The arm of a hold-down clamp swings 101° about an 8.03 mm pin and is pushed down by a 10.03 mm pin 24.7 mm ahead of it and 17 mm above; neither pin may turn in the arm. All positions are from the first pin: an upright M10 clamping screw must be adjustable from 107 mm ahead inwards by at least 30 mm, and there lifts with 4,400 N, while the second pin answers with 19.8 kN. From the rear end to 59 mm ahead the arm works between plates 10 mm apart, entering the front pair from above each time it closes; closed, its underside lies 4 mm below the first pin, over a 6 mm bolt centred 44 mm ahead and 9.5 mm below. We need 5,000 a year, for use among oil and weld spatter.

Bending peaks at the second pin: 4,400 × 82.3 = 362 N m. The plates allow only a thin web there, so the strength has to come from depth. The web is 9.8 thick, 0.1 clear a side. It is 24 deep at the front and swells to about 34 at the pin, where the stress is about 255 MPa. Hardened and tempered 42CrMo4 carries that with a good margin.

The screw needs a wider head, so ahead of the plates the arm grows to 20. A slot of 10.3, with 34 between end centres, leaves walls of 4.85.

Investment casting forms the head, the swell and the slot in one go. Only the web's sides, with 0.5 of stock each, are milled, and the two pin bores drilled and ground. Small bevels, 0.7 wide and 2.5 high, under the web lead it in between the front plates.

The part in build123d (millimetres):

```python
"""Arm, as it lies when closed. The brief's first pin is at x = 26, z = 54; ahead is -x, up is +z."""

from math import acos, degrees
from build123d import *

A = Vector(26, 54)  # arm in base
C = Vector(0, 97)  # links in lever
D = Vector(1.3, 71)  # links on arm
TAIL_BORE = 8
BORE = 10
SIDE_PLAY = 0.2  # of the arm, taken up at the guide bolt
GAP = 10
TAIL_R = 12.5
LOBE = (-22.5, 57.5, 10)
ARM_Z, ARM_H, HEAD_W, NECK_R = 50, 24, 20, 4
SLOT_X, SLOT_L, SLOT_W = -64, 34, 10.3  # takes an M10 clamping screw
WEB = GAP - SIDE_PLAY
NECK_X = -38.5  # where the milled sides run out
HUMP_R, RISE_X, DROP_X, BLEND_R = 11.5, -38, -8, 20
CAST_R, WEB_STOCK = 1.2, 0.5
ENTRY_W, ENTRY_H = 0.7, 2.5  # bevels that lead the web in between the lobes
ARM_SEATS = [(A, TAIL_BORE), (D, BORE)]  # of the two pins


def tangents(circles):
    """Straight runs of an outline that goes anticlockwise round circles (x, y, r); r < 0 is a hollow."""
    runs = []
    for (x0, y0, r0), (x1, y1, r1) in zip(circles, circles[1:] + circles[:1]):
        span = Vector(x1 - x0, y1 - y0)
        out = span.normalized().rotate(Axis.Z, -degrees(acos((r0 - r1) / span.length)))
        runs.append((Vector(x0, y0) + out * r0, Vector(x1, y1) + out * r1))
    return runs


def outline(circles):
    runs = tangents(circles)
    with BuildSketch(mode=Mode.PRIVATE) as sketch:
        with BuildLine():
            for (start, end), (onward, _) in zip(runs, runs[1:] + runs[:1]):
                Line(start, end)
                TangentArc(end, onward, tangent=end - start)
        make_face()
    return sketch.sketch


def arm_casting():
    top, front = ARM_Z + ARM_H, SLOT_X - SLOT_L
    with BuildPart() as casting:
        with BuildSketch() as plan:
            with Locations((SLOT_X, 0)):
                SlotCenterToCenter(SLOT_L, HEAD_W)
                Rectangle(A.X + 2 * TAIL_R - SLOT_X, WEB + 2 * WEB_STOCK, align=(Align.MIN, Align.CENTER))
            fillet(plan.vertices().group_by(Axis.X)[-2], NECK_R)
        extrude(amount=C.Y)
        with BuildSketch(Plane.XZ):
            add(outline([(front, ARM_Z + ARM_H / 2, ARM_H / 2), (DROP_X, ARM_Z - BLEND_R, -BLEND_R),
                         (A.X, A.Y, TAIL_R), (D.X, D.Y, HUMP_R), (RISE_X, top + BLEND_R, -BLEND_R)]))
        extrude(amount=HEAD_W, both=True, mode=Mode.INTERSECT)
        fillet(casting.edges().filter_by(Axis.X).filter_by_position(Axis.X, SLOT_X - 1, SLOT_X + 1), CAST_R)
        with BuildSketch(), Locations((SLOT_X, 0)):
            SlotCenterToCenter(SLOT_L, SLOT_W)
        extrude(amount=C.Y, mode=Mode.SUBTRACT)
        with BuildSketch(Plane.YZ.offset(DROP_X)):  # entry bevels
            with Locations((WEB / 2, ARM_Z)):
                Polygon((-2 * ENTRY_W, -ENTRY_H), (ENTRY_W, -ENTRY_H), (ENTRY_W, 2 * ENTRY_H), align=None)
            mirror(about=Plane.YZ)
        extrude(amount=LOBE[0] - LOBE[2] - DROP_X, mode=Mode.SUBTRACT)
    return casting.part


def across(place, y=0):
    """On a pivot at y, with the piece's z toward the near side."""
    return Location((place.X, y, place.Y), (90, 0, 0))


with BuildPart() as arm:
    add(arm_casting())
    with BuildSketch(), Locations((NECK_X, 0)), GridLocations(0, WEB + HEAD_W, 1, 2):  # milled sides of the web
        RectangleRounded(A.X + 2 * TAIL_R - NECK_X, HEAD_W, NECK_R, align=(Align.MIN, Align.CENTER))
    extrude(amount=C.Y, mode=Mode.SUBTRACT)
    for place, d in ARM_SEATS:
        with Locations(across(place)):
            Hole(d / 2)

result = arm.part
```
